Please design the connecting port of a DN63 high vacuum gate valve. Two go into each valve, so we need 1,200 a year.

Measure from the outer flange face. That end follows ISO 1609, ISO-K63: Ø95 x 12 mm, recess Ø70 x 4.5, and a claw groove Ø80 to Ø90, 2 mm deep, in the back of the flange. The valve's sheet wall lies between 26 and 28.5 mm from the face and has a Ø78.2 hole for the port. It is welded in from the vacuum side.

The inner end face lies at 29.5 mm. A gate presses on it there, either with an O-ring of 69 x 3.55 mm or with a flat Ø81 plate. Expect about 1.4 kN. The bore must leave 63 mm clear. The inside sees high vacuum and a 150 °C bake.

The port is turned from 304 hollow bar, since every feature is round. 304 welds well and suits high vacuum.

A Ø78 spigot, 3.8 mm long, passes through the wall. The Ø79.5 neck behind it forms a 0.75 mm shoulder that stops against the outside of the sheet and sets the depth for welding. The spigot stands 1.3 mm proud inside, which gives the weld a corner and leaves the end face free to be fine-turned after welding, when the heat has done its pulling. The last 0.3 mm is stock for that cut: a port welded in at its finished length would have nothing to turn off, so any cut would leave the seat short of 29.5 mm. The port is therefore 29.8 mm long when it is welded in. Afterwards the spigot is turned back to 3.5 mm, which puts the seat at 29.5 mm and leaves it 1 mm proud of the wall, and its two chamfers are cut again.

The bore is 64 mm. With 0.4 mm chamfers the flat seat runs from Ø64.8 to Ø77.2, so the O-ring, Ø69 to Ø76.1, lands wholly on it. The neck stays just inside the claw groove's Ø80 and keeps a 7.75 mm wall for the clamp load.

CAD program (CadQuery, mm):

```python
"""Port, ready to weld in. z = 0 is the finished inner end face, and z runs outward to the outer flange face, the brief's datum, at 29.5."""

import cadquery as cq

EDGE = 0.4
BODY_T = 34
BORE = 64
FACE_TO_FACE = 86
ISO_D, ISO_T, RECESS_D, RECESS_H = 95, 12, 70, 4.5
CLAW_IN, CLAW_OUT, CLAW_H = 80, 90, 2
SEAT_D, SEAT_Y, NECK_D = 78, 13.5, 79.5  # both seats are turned in the welded body
STOCK = 0.3  # on the inner end, for that cut
SPIGOT_L = BODY_T / 2 - SEAT_Y
PORT_L = FACE_TO_FACE / 2 - SEAT_Y


def rims(p, *circles):
    """The round edges given as (diameter, height)."""
    return p.edges("%CIRCLE").filter(
        lambda e: any(abs(e.radius() - d / 2) < 0.001 and abs(e.Center().z - z) < 0.001
                      for d, z in circles))


claw_groove = (
    cq.Workplane("XY", origin=(0, 0, PORT_L - ISO_T))
    .circle(CLAW_OUT / 2)
    .circle(CLAW_IN / 2)
    .extrude(CLAW_H)
)

p = (
    cq.Workplane("XY", origin=(0, 0, -STOCK))
    .circle(SEAT_D / 2)
    .extrude(STOCK + SPIGOT_L)
    .faces(">Z")
    .workplane()
    .circle(NECK_D / 2)
    .extrude(PORT_L - SPIGOT_L)
    .faces(">Z")
    .workplane()
    .circle(ISO_D / 2)
    .extrude(-ISO_T)
    .cut(claw_groove)
    .faces(">Z")
    .workplane()
    .cboreHole(BORE, RECESS_D, RECESS_H)
)

result = rims(
    p,
    (ISO_D, PORT_L),
    (ISO_D, PORT_L - ISO_T),
    (RECESS_D, PORT_L),
    (BORE, PORT_L - RECESS_H),
    (BORE, -STOCK),  # this and the next are cut again when the stock is off
    (SEAT_D, -STOCK),
).chamfer(EDGE)
```
